The fingers of a wet hand pull on this soft strip, which forms the outer edge of a plier handle and must not peel or slide under a 300 N squeeze. It fills a recess in a 15 mm thick polypropylene body; from the tool's pivot, with x outward, the recess runs from y = −34 to −127, and its floor lies at about x = 18.5 at y = −47, 25 at −70 and 26.5 at −84 to −98. At the front the recess continues into a pocket 3.4 × 7 mm and about 9 mm deep inside the finger guard. At y = −104 a steel ear, 3 mm thick, with a 2.5 mm hole at x = 25.5, stands in the recess. Round the ear the floor is open over a length of 9 mm, down to the steel tang at about x = 23.5. The handle may reach x = 35 at most. Salt water, fish slime and sun are usual, and 120,000 strips are needed a year.

TPE gives a wet hand hold and bonds to polypropylene when it is injected as a second shot. The bond is not left to work alone: the melt also flows through the hole in the steel ear, and a tongue fills the pocket in the finger guard. The plug in the ear resists a pull along the handle as well as outward. The tongue keeps the front end from lifting, but does not hold against a pull to the rear, which would draw it out of its pocket.

The outer edge has three crests, near y = −55, −81 and −104, with finger hollows between them. The rear two crests reach x = 31, and the hollow between them is about 1.3 mm deep, enough to place the fingers without forcing a grip on small hands. At the middle crest the strip is about 4.5 mm thick over the recess floor, so it gives a little under the fingers while the hard body carries the load. The back is rounded from side to side, and the strip ends at a step against the body, with no thin edge to lift.

The part in CadQuery (millimetres):

```python
"""Inlay."""

from math import radians, tan
import cadquery as cq

NECK = [(0, -0.5, 11.2, 5.2, 0.6), (-9, 0.2, 11, 5.2, 0.9), (-18, 0.5, 10.6, 5, 1.5), (-26, 0.8, 10.3, 4.4, 1.8)]
TANG = [(-32, 2.4, 11.2, 4.1, 2), (-38, 5.7, 13.2, 4, 2), (-47, 8.7, 16, 3.9, 1.6), (-58, 12, 19.2, 3.8, 1.4),
        (-70, 15.6, 22.4, 3.8, 1.2), (-84, 18, 24, 3.8, 1.2), (-98, 18.2, 23.8, 3.8, 1.2), (-112, 17.2, 23.2, 3.8, 1.2),
        (-124, 16.5, 24, 3.8, 1.2), (-132.5, 19.5, 24.5, 2.9, 1.2)]
EAR_AT, EAR_LONG, EAR_R, EAR_HALF, EAR_HOLE = (25.5, -104), 9, 3, 1.5, 2.5  # pins the tang in the mould and keys the inlay
FORGE_DRAFT = 7
GRIP_HALF, GRIP_EDGE = 7.5, 1.4
MOULD_DRAFT = 1.5
GRIP_BACK = [(-18, 19.5, 24), (-24, 17, 22.2), (-30, 13.5, 20.6), (-37, 11.3, 19.9), (-44, 12.2, 20.9),
             (-50, 13.7, 23.2), (-55, 15.1, 25.7), (-63, 17.1, 26.4), (-70, 18.8, 27.5), (-76, 19.8, 29.5),
             (-81, 20.2, 31), (-87, 20.4, 30.3), (-93, 20.4, 29.7), (-99, 20.2, 30.3), (-104, 19.9, 31.1),
             (-110, 19.6, 29.9), (-117, 19.2, 28.8), (-126, 19.8, 29.4), (-133, 20.5, 29.2), (-140, 21, 28.5)]
PAD_ANGLE = 17
INLAY_OUTLINE = [(12, -33.5, 5), (36, -33.5, 0), (36, -128.5, 0), (21.6, -125, 7), (24.3, -77.5, 70)]
CORE_WALL, CORE_ROUND = 2.5, 4  # hard plastic between tang and inlay
WINDOW_LONG = 9  # gap in that wall, where the mould clamps the ear; the inlay fills it
KEY_AT, KEY_LONG, KEY_WIDE, KEY_HIGH, KEY_TIP = (14.8, -24.6), 12, 3.4, 7, 0.9


def lever():
    """The lever's neck and tang, with the pierced ear."""
    draft = tan(radians(FORGE_DRAFT))
    sections = []
    for y, inner, outer, half, bevel in NECK + TANG:
        lean = (half - bevel) * draft
        inset = lean + 0.8 * bevel
        upper = [(outer - lean, half - bevel), (outer - inset, half), (inner + inset, half), (inner + lean, half - bevel)]
        points = [(outer, 0), *upper, (inner, 0), *[(x, -z) for x, z in reversed(upper)]]
        sections.append(cq.Wire.makePolygon([cq.Vector(x, y, z) for x, z in points], close=True))
    tang = cq.Workplane(obj=cq.Solid.makeLoft(sections))
    ear = (
        cq.Workplane("XY")
        .center(EAR_AT[0] + EAR_R - EAR_LONG / 2, EAR_AT[1])
        .slot2D(EAR_LONG, 2 * EAR_R)
        .extrude(EAR_HALF, taper=FORGE_DRAFT)
        .mirror("XY", union=True)
    )
    hole = cq.Workplane("XY").cylinder(4 * EAR_HALF, EAR_HOLE / 2).translate((*EAR_AT, 0))
    return tang.union(ear).cut(hole)


def slab(corners, half, draft=MOULD_DRAFT):
    """An outline with round corners, drafted both ways from the parting plane."""
    outline = cq.Wire.makePolygon([cq.Vector(x, y, 0) for x, y, _ in corners], close=True)
    for x, y, radius in corners:
        if radius:
            corner = cq.selectors.NearestToPointSelector((x, y, 0)).filter(outline.Vertices())
            outline = outline.fillet2D(radius, corner)
    return cq.Workplane("XY").add(outline).toPending().extrude(half, taper=draft).mirror("XY", union=True)


def rounded_back(rows):
    """A loft, flat above and below and round on its outer side, through rows of y, end of the flat, outer edge, half thickness."""
    sections = []
    for y, flat, edge, half in rows:
        x = edge + (edge - flat) / 15
        poles = [(flat, half), (x, half), (x, half / 3), (x, -half / 3), (x, -half), (flat, -half)]
        curve = cq.Edge.makeBezier([cq.Vector(px, y, pz) for px, pz in poles])
        corners = [(flat, -half), (0, -half), (0, half), (flat, half)]
        lines = [
            cq.Edge.makeLine(cq.Vector(a[0], y, a[1]), cq.Vector(b[0], y, b[1]))
            for a, b in zip(corners, corners[1:])
        ]
        sections.append(cq.Wire.assembleEdges([curve, *lines]))
    return cq.Workplane(obj=cq.Solid.makeLoft(sections))


def inlay_key():
    """A tongue that keys the inlay and cores out the finger guard from behind."""
    profile = cq.Sketch().rect(KEY_HIGH, KEY_WIDE).vertices().fillet(GRIP_EDGE)
    tip = KEY_WIDE / 2 - KEY_TIP
    slope = (
        cq.Workplane("XY", origin=(0, 0, -KEY_HIGH))
        .polyline([(tip + 3, 4), (tip - 6, -8), (tip - 6, 4)])
        .close()
        .extrude(2 * KEY_HIGH)
    )
    return (
        cq.Workplane("ZX", origin=(0, -KEY_LONG, 0))
        .placeSketch(profile)
        .extrude(KEY_LONG, taper=0.5)
        .cut(slope)
        .rotate((0, 0, 0), (0, 0, 1), PAD_ANGLE)
        .translate((*KEY_AT, 0))
    )


def inlay_room():
    wall = rounded_back([(y, outer - CORE_ROUND, outer + CORE_WALL, half + CORE_WALL) for y, _, outer, half, _ in TANG])
    window = (
        cq.Workplane("XY")
        .center(*EAR_AT)
        .rect(2 * EAR_LONG, WINDOW_LONG)
        .extrude(GRIP_HALF, taper=-MOULD_DRAFT)
        .mirror("XY", union=True)
    )
    return slab(INLAY_OUTLINE, GRIP_HALF + 1, draft=-MOULD_DRAFT).cut(wall.cut(window)).union(inlay_key())


# The outside of grip and inlay together
grip_form = rounded_back([(*row, GRIP_HALF + 0.1) for row in GRIP_BACK])

result = grip_form.intersect(inlay_room()).cut(lever())
```
